This part holds the upright ball guide of a sprung wheel to the chassis. Datum: the wheel's steering axis at floor level; x points away from the robot's middle, y inboard, z up.

- Guide rail: 15 wide, 145 long, centred at x = −140, z = 176.5, its back at y = 68.75; three M4 screws 60 apart.
- Bulkhead, 3 mm sheet: its back at x = −117.5.
- Inner frame rail: inboard face at y = 66.75, z = 303 to 328, M5 threads at x = −130 and −184, z = 315.5.
- Floor, two 3 mm sheets: top at z = 103. It bends up into the bulkhead.
- Damper's lower eye: M6 screw along y at x = −170, z = 114, bearing at y = 66.75.

Keep within x = −200 and y = 95, and below the deck at z = 328. Worst loads at the wheel: 900 N up, which a spring at x = −88, y = 62 takes, and 720 N sideways at the floor. Splashes are possible. 40 a year of this hand, for the front left and rear right wheels.

The wheel is pushed up 88 mm away from its spring, and that couple presses the rail sideways. A groove 15.1 wide and 2 deep takes that on its walls. The side load twists the rail by 101 N m, which pulls each M4 screw with 4.5 kN. It also tips the rail, which can add some 2 kN to one of them. Stainless A2-70 screws yield at 4.0 kN and wouldn't hold that, so I fasten the rail with M4 x 16 screws of class 12.9, which yield at 9.5 kN against these 6.5 kN. They reach 8.8 mm into the column, where the aluminium's threads hold some 13 kN. A zinc flake coating guards them against the splashes, and doesn't make such hard steel brittle, as electroplating can. Hard side blows are still to be tested.

I mill the column from 12 mm thick 6061-T6, with outline, groove and face holes from one side. It stands from z = 103 to 327 and is 36 wide at the waist. Head and foot reach back to x = −192, to take in the second rail screw and the damper. 

It is held on three sides: three M5 threads in the edge toward the bulkhead, two in the foot and two 6 mm clearance holes at the head. The edge threads are blind, in the middle of the thickness, with 3.5 mm of metal each side. A 4 mm chamfer at the heel clears the floor's bend.

The part in FreeCAD (millimetres):

```python
"""Left column. It is drawn as the right one, with y inboard, and mirrored at the end: in the result y points outboard."""

import FreeCAD as App
import Part
from FreeCAD import Vector

PLATE = 3
LOOSE = {4: 5, 5: 6}  # clearance holes over welded parts
BLIND = {4: (3.3, 11, 15), 5: (4.2, 12, 16), 6: (5, 15, 19)}  # blind threads: drill, length of the thread, depth of the hole
AXLE_X = 300
ARM_W = 73.5
GUIDE_X, GUIDE_Z, GUIDE_H, REGISTER, REGISTER_PLAY = -140, 176.5, 24, 2, 0.1  # the rail lies in a groove
GUIDE_RAIL, GUIDE_PITCH = (15, 145, 12.5), 60  # size 15 profile rail, ISO 12090-1
SLIDE_T = 12
COLUMN_T, COLUMN_W, COLUMN_END, COLUMN_ROWS, COLUMN_PITCH, COLUMN_HEEL = 12, 36, -192, (140, 215, 290), 54, 4
DAMPER_X = -170
DAMPER_Z = 114
SLIDE_Y = ARM_W / 2 - REGISTER + SLIDE_T
COLUMN_Y = SLIDE_Y + GUIDE_H - 2 * REGISTER  # the column's outboard face
DECK_Z = 330
DECK_T = 2
SKIRT_Z = 100
TUBE = 25
FRAME_TOP = DECK_Z - DECK_T
TOP_Z = FRAME_TOP - TUBE / 2
POST_X = 170
BULKHEAD_X = POST_X + TUBE / 2 + PLATE
BELLY_Z = SKIRT_Z - PLATE
WALL_X = BULKHEAD_X - AXLE_X
DOWN = Vector(0, 0, -1)
FORE = Vector(1, 0, 0)
LEFT = Vector(0, 1, 0)
RIGHT = Vector(0, -1, 0)


def seat(x, y, z, way):
    """A place on a face, and the way it looks."""
    return Vector(x, y, z), way


def sunk(seats, depth):
    return [(place - way * depth, way) for place, way in seats]


GUIDE_BOLTS = [seat(GUIDE_X, COLUMN_Y + REGISTER, GUIDE_Z + n * GUIDE_PITCH, RIGHT) for n in (-1, 0, 1)]
COLUMN_BOLTS = [seat(WALL_X, COLUMN_Y + COLUMN_T / 2, z, FORE) for z in COLUMN_ROWS]
COLUMN_HEAD_BOLTS = [seat(POST_X - AXLE_X - n * COLUMN_PITCH, COLUMN_Y + COLUMN_T, TOP_Z, LEFT) for n in (0, 1)]
COLUMN_FOOT_BOLTS = [seat(place.x, COLUMN_Y + COLUMN_T / 2, BELLY_Z, DOWN) for place, way in COLUMN_HEAD_BOLTS]
DAMPER_BOLTS = [seat(DAMPER_X, SLIDE_Y, DAMPER_Z, RIGHT)]  # the damper's lower screw, into the column


def holes(part, seats, d, reach=9):
    """Holes through the walls that lie within reach of each seat."""
    for place, way in seats:
        part = part.cut(Part.makeCylinder(d / 2, 2 * reach, place - way * reach, way))
    return part


def blind(part, seats, d):
    """Tapped holes that end in the metal."""
    drill, length, depth = BLIND[d]
    part = holes(part, seats, d, length)
    return holes(part, seats, drill, depth)


def cross_edges(part, thickness):
    """The edges that run along y, through the whole thickness."""
    return [e for e in part.Edges if abs(e.CenterOfMass.y - COLUMN_Y - thickness / 2) < 1e-4]


def register(width, start, end):
    """An upright groove for the rail; it runs out below start."""
    w, h = width + REGISTER_PLAY, end - start + 14
    groove = Part.makeBox(w, REGISTER, h, Vector(GUIDE_X - w / 2, COLUMN_Y, (start + end - h) / 2))
    return groove.makeFillet(6.5, cross_edges(groove, REGISTER))


COLUMN_TAPS = sunk(COLUMN_BOLTS, PLATE) + sunk(COLUMN_FOOT_BOLTS, 2 * PLATE)


def column_blank():
    """Its foot reaches back under the damper and its head along the inner rail; its heel clears the bulkhead's bend."""
    front, low, top, lug = WALL_X - PLATE, SKIRT_Z + PLATE, FRAME_TOP - 1, TUBE - PLATE
    rear = front - COLUMN_W
    waist = [(rear, top - lug - (rear - COLUMN_END)), (rear, low + lug + (rear - COLUMN_END))]
    corners = [(front - COLUMN_HEEL, low), (front, low + COLUMN_HEEL), (front, top), (COLUMN_END, top), (COLUMN_END, top - lug), *waist, (COLUMN_END, low + lug), (COLUMN_END, low)]
    points = [Vector(x, COLUMN_Y, z) for x, z in corners]
    blank = Part.Face(Part.makePolygon(points + points[:1])).extrude(LEFT * COLUMN_T)
    for x, radius in ((COLUMN_END, 3), (rear, 48)):
        blank = blank.makeFillet(radius, [e for e in cross_edges(blank, COLUMN_T) if abs(e.CenterOfMass.x - x) < 1e-4])
    return blank


def column_groove():
    return register(GUIDE_RAIL[0], GUIDE_Z - GUIDE_RAIL[1] / 2, GUIDE_Z + GUIDE_RAIL[1] / 2)


def make_right_column():
    """Carries a guide's rail. It is screwed to the bulkhead along its edge, to the inner rail at its head and to the floor's two sheets at its foot."""
    column = column_blank().cut(column_groove())
    column = holes(column, COLUMN_HEAD_BOLTS, LOOSE[5], COLUMN_T)
    column = holes(column, GUIDE_BOLTS, 4, GUIDE_H + COLUMN_T)  # tapped M4, for screws of class 12.9
    column = holes(column, DAMPER_BOLTS, 6, GUIDE_H + COLUMN_T)  # tapped M6
    return blind(column, COLUMN_TAPS, 5)


right = make_right_column()

result = right.mirror(Vector(0, 0, 0), LEFT)
Part.show(result)
```
